- Front cross member of the cradle for a withdrawable circuit breaker. It carries the front end of the racking screw and the front moulding.
- Datum: x from the cradle's middle, y rearward from the side plates' front edge, z up from the floor's underside.
- Floor: 3 mm steel tray, 330 wide, front edge at y 40.
- Racking screw at x 0, z 26: a 14.9 mm journal turns in the member. A 22 mm collar bears on its front at y 25, with about 2 kN rearward when the breaker is racked out.
- Front moulding: flat back at y 25, M5 screws at x 134, z 20 and x -134, z 32.
- Passing through at z 26: a turning 5 mm pointer rod at x -45 and a stowed 14 mm crank at x -101.
- Room: y 25 to 47, below z 49, 380 wide.
- Dry indoor switchboard; 3,000 a year.

The member has to join the floor at y 40 and offer a flat face at y 25. One fold does both: an angle of 3 mm DC01, with a 15 mm foot that meets the tray's edge and is welded there. The upright is 47 high, which leaves 2 mm under the side plates.

The plain holes are laser-cut in the flat. The screw's hole is then reamed to 15, because it is the front bearing and has only 0.1 mm of play on the journal. The pointer rod gets 5.2 and the crank 14.4, so both move freely.

An M5 thread cut in 3 mm sheet would have fewer than four turns (3/0.8), so the moulding's screws go into clinch nuts in drilled 6.4 mm holes. The angle is 375 long, with a 4 x 30 slot near each end. It is zinc plated together with the floor.

CAD program (build123d, mm):

```python
"""Crossbeam."""

import math
from build123d import *

def polar(centre, radius, angle):
    return centre[0] + radius * math.cos(math.radians(angle)), centre[1] + radius * math.sin(math.radians(angle))


def bearing(start, end):
    return math.degrees(math.atan2(end[1] - start[1], end[0] - start[0]))


ZERO = (0, 0)
SIDES = (1, -1)  # right, left
PLATE = 3
FLANGE_X = 187.5
FLANGE_HOLE_X = 176
CROSSBEAM_Y = 25
SCREW_Z = 26
SCREW_D = 14
POINTER_X = -45
CRANK_X = -101
CRANK_D = 14
BEAM_SCREWS = [(134, 20), (-134, 32)]


def outline(*points, r=0):
    """A polygon; a third number at a corner, or r for all of them, rounds it."""
    area = sum(a[0] * b[1] - a[1] * b[0] for a, b in zip(points, points[1:] + points[:1]))
    with BuildSketch(mode=Mode.PRIVATE) as sketch:
        Polygon(*[p[:2] for p in (points if area > 0 else points[::-1])], align=None)
        for p in points:
            if radius := p[2] if len(p) > 2 else r:
                fillet(sketch.vertices().sort_by_distance((*p[:2], 0))[0], radius)
    return sketch.sketch


def rects(width, height, *centres):
    with BuildSketch(mode=Mode.PRIVATE) as sketch:
        with Locations(*centres or [ZERO]):
            Rectangle(width, height)
    return sketch.sketch


def discs(d, *centres):
    with BuildSketch(mode=Mode.PRIVATE) as sketch:
        with Locations(*centres or [ZERO]):
            Circle(d / 2)
    return sketch.sketch


def folded(thickness, radius, *points):
    """The edge view of bent sheet, from its middle line and inside radius."""
    ways = [bearing(a, b) for a, b in zip(points, points[1:])]
    faces = {1: [], -1: []}
    for point, before, after in zip(points, ways[:1] + ways, ways + ways[-1:]):
        bend = (after - before + 180) % 360 - 180
        for side, corners in faces.items():
            corner = polar(point, side * thickness / 2 / math.cos(math.radians(bend / 2)), before + bend / 2 + 90)
            corners.append((*corner, 0 if not bend else radius if side * bend > 0 else radius + thickness))
    return outline(*faces[1], *faces[-1][::-1])


def pad(axis, start, end, *sketches, draft=0, r=0, mode=Mode.ADD):
    """Extrudes sketches along an axis; with draft they narrow from start to end, and r rounds the end."""
    plane = {"x": Plane.YZ.offset(start), "y": Plane.XZ.offset(-start), "z": Plane.XY.offset(start)}[axis]
    depth = start - end if axis == "y" else end - start
    bases = [face if face.normal_at().Z > 0 else -face for sketch in sketches for face in sketch.faces()]
    prisms = [Solid.extrude(face, (0, 0, abs(depth))) for face in bases]
    if draft:
        prisms = [prism.draft(prism.faces().sort_by(Axis.Z)[1:-1], Plane.XY, draft) for prism in prisms]
    if r:
        prisms = [prism.fillet(r, prism.faces().sort_by(Axis.Z)[-1].edges()) for prism in prisms]
    add([plane * (prism if depth > 0 else prism.mirror(Plane.XY)) for prism in prisms], mode=mode)


def cut(axis, start, end, *sketches, draft=0, r=0):
    pad(axis, start, end, *sketches, draft=draft, r=r, mode=Mode.SUBTRACT)


CLINCH_NUTS = {4: (5.4, 7.9, 2), 5: (6.4, 8.7, 2), 6: (8.7, 11, 4)}  # shank, body, height

with BuildPart() as beam:
    pad("x", -FLANGE_X, FLANGE_X, folded(PLATE, 2, (CROSSBEAM_Y + 1.5, 47), (CROSSBEAM_Y + 1.5, 1.5), (40, 1.5)))
    holes = [discs(SCREW_D + 1, (0, SCREW_Z)), discs(5.2, (POINTER_X, SCREW_Z)), discs(CRANK_D + 0.4, (CRANK_X, SCREW_Z)), discs(CLINCH_NUTS[5][0], *BEAM_SCREWS)]
    cut("y", CROSSBEAM_Y, CROSSBEAM_Y + PLATE, *holes, rects(4, 30, *[(s * FLANGE_HOLE_X, 24) for s in SIDES]))

result = beam.part
```
